- Job: lets a worm swing the right-hand finger crank of a gripper. 1,500 a year.
- Datum: the crank's axis and the centreline of its tail.
- Worm: hardened steel, one start, right-hand, module 0.8, pitch diameter 13.2, 20°, its axis 30.6 mm from the crank's and square to it.
- The worm's contact runs from 25° on one side of the tail's centreline to 22° on the other. With the centreline 24° off, the middle of a worm groove faces the crank's axis.
- Crank tail: a fork with a 4.05 mm slot, its floor 10.2 mm from the axis and its end at 17.5, with 3 mm dowels at 14, ±5.2.
- Torque 14.5 N m, or 29 if the other finger is idle. Greased.
- The cavity has a radius of 25.6 mm and is 11 wide.

The worm's centre distance and pitch diameter leave a pitch radius of 24 mm: 60 teeth of module 0.8 in a full circle, 6° each. Since 24° is four teeth, a tooth must lie on the centreline, so the count is odd. Eleven teeth span ±33° and leave 8° beyond the contact at the open end. The part is symmetrical, so it fits either way up.

The load is 14.5 / 0.024 = 604 N. I mill it from phosphor bronze, which runs well on hardened steel. The rim is 10 mm wide and throated round the worm, so the teeth touch along lines instead of points.

A 4 mm tang enters the fork. The dowels stand 10.4 mm apart and 10 mm inside the pitch circle, so with the teeth's separating push each carries up to about 1 kN, or 86 MPa on the tang, and twice that at 29 N m. The tang stops 0.2 mm short of the slot's floor, so only the dowels locate it in its plane of swing.

The part in CadQuery (millimetres):

```python
"""Sector."""

import math
import cadquery as cq

LIGHT_PRESS = 0.02
END_GAP = 0.2  # between ends that must not bear
DOWEL_D = 3
PRESSURE_ANGLE = 20
WORM_MODULE = 0.8
WORM_PITCH_D = 13.2
WHOLE_TEETH = 60
WORM_LEAD = math.pi * WORM_MODULE
WORM_D = WORM_PITCH_D + 2 * WORM_MODULE
TOOTH_ANGLE, SECTOR_PITCH_R = 360 / WHOLE_TEETH, WORM_MODULE * WHOLE_TEETH / 2
WORM_CENTRES = SECTOR_PITCH_R + WORM_PITCH_D / 2
SECTOR_R, THROAT_R, SECTOR_FACE, SECTOR_BACKLASH = SECTOR_PITCH_R + 1.5 * WORM_MODULE, WORM_PITCH_D / 2 - WORM_MODULE, 10, 0.06
RIGHT_TEETH = 11
TANG_T, TANG_START, TAIL_L, TAIL_DOWELS = 4, 10.4, 17.5, [(14, -5.2), (14, 5.2)]
TANG_END = TAIL_L + END_GAP


def sector_blank(teeth):
    end = math.radians(teeth * TOOTH_ANGLE / 2)
    x, y = SECTOR_R * math.cos(end), SECTOR_R * math.sin(end)
    return (
        cq.Workplane("XY")
        .moveTo(x, -y)
        .threePointArc((SECTOR_R, 0), (x, y))
        .lineTo(TANG_START, TANG_START * math.tan(end))
        .lineTo(TANG_START, -TANG_START * math.tan(end))
        .close()
    )


def gap_angles(teeth):
    return [(k - teeth / 2) * TOOTH_ANGLE for k in range(teeth + 1)]


def worm_flank(z, side, count=5):
    """The flank that the worm's thread rolls out in a gap on the X axis, z off the middle of the face: points from the root outward."""
    pitch_r, slant, rise = WORM_PITCH_D / 2, math.tan(math.radians(PRESSURE_ANGLE)), WORM_LEAD / (2 * math.pi)
    deepest, shallowest = math.sqrt((WORM_D / 2 + WORM_MODULE / 2) ** 2 - z**2), WORM_CENTRES - SECTOR_R - 0.1
    points = []
    for reach in [deepest + (shallowest - deepest) * k / (count - 1) for k in range(count)]:  # from the worm's axis
        r = math.hypot(reach, z)
        thread = side * (WORM_LEAD / 4 + SECTOR_BACKLASH / 2 - (r - pitch_r) * slant) + rise * math.atan2(z, reach)
        contact = (reach - pitch_r) / (side * slant * reach / r + rise * z / r**2)  # where the thread's normal meets the pitch point
        x, turn = WORM_CENTRES - reach, (thread - contact) / SECTOR_PITCH_R
        points.append((x * math.cos(turn) - contact * math.sin(turn), x * math.sin(turn) + contact * math.cos(turn)))
    return points


def tooth_gap():
    sections = []
    for z in [k * (SECTOR_FACE / 2 + END_GAP) / 4 for k in range(-4, 5)]:
        lower, upper = [worm_flank(z, side) for side in (-1, 1)]
        section = (
            cq.Workplane("XY", origin=(0, 0, z))
            .spline(lower)
            .lineTo(*upper[-1])
            .spline(upper[-2::-1], includeCurrent=True)
            .close()
        )
        sections.append(section.val())
    return cq.Workplane(obj=cq.Solid.makeLoft(sections))


teeth = RIGHT_TEETH

throat = cq.Workplane(obj=cq.Solid.makeTorus(WORM_CENTRES, THROAT_R)).rotate((0, 0, 0), (0, 0, 1), 180)
sector = sector_blank(teeth).extrude(SECTOR_FACE / 2, both=True).cut(throat)

gap = tooth_gap()
for angle in gap_angles(teeth):
    sector = sector.cut(gap.rotate((0, 0, 0), (0, 0, 1), angle))

for side in (1, -1):
    cheek = cq.Workplane("XY", origin=(0, 0, side * (TANG_T + SECTOR_FACE) / 2)).box(2 * TANG_END, 2 * SECTOR_R, SECTOR_FACE)
    sector = sector.cut(cheek)  # leaves the tang

dowels = cq.Workplane("XY").pushPoints(TAIL_DOWELS).circle((DOWEL_D - LIGHT_PRESS) / 2).extrude(SECTOR_FACE, both=True)
sector = sector.cut(dowels)

result = sector
```
